Design the full-size layer of a stepper motor's stator, which is stacked 19 mm long in 0.5 mm layers, every fourth of them a narrower piece that locks to this one. Measured from the shaft axis, it surrounds a 34.84 mm rotor with 50 teeth and takes 34.96 mm spigots at both ends, passes four M3 screws at (16, 25.5) and its quarter turns, lines up with 2.05 mm holes in the rear bell at (25, 15) and its quarter turns, and stays within a 57.15 mm square whose corners beyond 18.8 mm are kept free for mounting bolts. Eight coils of 0.5 mm wire, 3 mm thick on each flank and lying between radii 20.7 and 23.6 mm over a 1 mm liner, are wound in place; the field alternates at up to 2,500 Hz, a step must be 1.8°, and 168,000 layers are needed a year.

At 168,000 a year, with teeth that must repeat exactly, this is work for a progressive die. M400-50A electrical steel, 0.5 mm thick, limits eddy currents at 2,500 Hz.

The bore is 35 mm, which leaves an air gap of 0.08 mm. Each of the eight poles has six teeth on the rotor's 7.2° pitch, with gaps 1.4 mm wide and 0.8 mm deep. Poles are 45° apart, or 6.25 pitches, so neighbours stand a quarter pitch out of step: that gives the 1.8° step.

Poles are 5 mm wide. Their flux splits both ways, so the yoke needs 2.5 mm; its narrowest place, beside a screw hole, has 2.8 mm. Slot mouths of 1.8 mm let the wire in.

Four 1.9 mm pegs, 0.25 mm high, lock into pits in the next layer. On the last layer they enter the bell's holes and clock it.

CAD program (CadQuery, mm):

```python
"""Stator sheet."""

import math
import cadquery as cq

FRAME = 57.15  # NEMA 23
HALF = FRAME / 2
LOBE, LOBE_R, RELIEF_R = 18.8, 2, 4.5  # the corners are relieved for the mounting screws
TIE_AT = (16, 25.5)  # tie screws and cover screws, repeated on each quarter
HOUSING_SCREW_AT = (25, 15)
M3_CLEAR = 3.4
SHEET = 0.5
STATOR_BORE = 35
POLES, POLE_W, SHOE, YOKE, YOKE_R, SLOT_MOUTH = 8, 5, 19.5, 24.8, 8, 1.8
POLE_ANGLE = 360 / POLES
POLE_TEETH, ROTOR_TEETH = 6, 50
TOOTH_ANGLE = 360 / ROTOR_TEETH
TOOTH_GAP_W, TOOTH_H = 1.4, 0.8
INTERLOCK_D, INTERLOCK_H = 1.9, 0.25


def plate(corners):
    """A plate of sheet thickness through corners (x, y, radius)."""
    body = cq.Workplane("XY").polyline([corner[:2] for corner in corners]).close().extrude(SHEET)
    for x, y, radius in corners:
        if radius:
            body = body.edges(cq.selectors.NearestToPointSelector((x, y, SHEET / 2))).fillet(radius)
    return body


def turned_by(corners, angle):
    c, s = math.cos(math.radians(angle)), math.sin(math.radians(angle))
    return [(x * c - y * s, x * s + y * c, *rest) for x, y, *rest in corners]


def quarters(point):
    return [turned_by([point], 90 * k)[0] for k in range(4)]


def lean(height, angle):
    return height * math.tan(math.radians(angle))


def lobed():
    """The motor's cross-section: a square with relieved corners."""
    corner = [(HALF, LOBE, LOBE_R), (LOBE, LOBE, RELIEF_R), (LOBE, HALF, LOBE_R)]
    return [point for k in range(4) for point in turned_by(corner, 90 * k)]


def winding_slot():
    """The room between two poles."""
    flank, radius = POLE_W / 2, 0.6
    side = [(SHOE, flank, radius), (YOKE, flank, radius)]
    other = turned_by([(x, -y, r) for x, y, r in reversed(side)], POLE_ANGLE)
    return [*side, (YOKE, lean(YOKE, POLE_ANGLE / 2), YOKE_R), *other, (SHOE, lean(SHOE, POLE_ANGLE / 2), 0)]


STATOR_GAP_ANGLES = [POLE_ANGLE * pole + TOOTH_ANGLE * (gap - (POLE_TEETH - 2) / 2) for pole in range(POLES) for gap in range(POLE_TEETH - 1)]


def interlocked(blank, points):
    """The sheet with its interlocks: a pit below, a peg above."""
    pits = cq.Workplane("XY").pushPoints(points).circle(INTERLOCK_D / 2).extrude(INTERLOCK_H)
    return blank.cut(pits).union(pits.translate((0, 0, SHEET)))


sheet = plate(lobed()).moveTo(0, 0).circle(STATOR_BORE / 2).cutBlind(SHEET)

slot = plate(winding_slot())
for pole in range(POLES):
    sheet = sheet.cut(slot.rotate((0, 0, 0), (0, 0, 1), POLE_ANGLE * pole))

gaps = [cq.Location((0, 0, 0), (0, 0, 1), angle) * cq.Location((STATOR_BORE / 2, 0, 0)) for angle in STATOR_GAP_ANGLES]
sheet = (
    sheet
    .polarArray(SHOE, POLE_ANGLE / 2, 360, POLES).rect(6, SLOT_MOUTH).cutBlind(SHEET)
    .pushPoints(gaps).slot2D(2 * TOOTH_H, TOOTH_GAP_W).cutBlind(SHEET)
    .pushPoints(quarters(TIE_AT)).circle(M3_CLEAR / 2).cutBlind(SHEET)
)

result = interlocked(sheet, quarters(HOUSING_SCREW_AT))
```
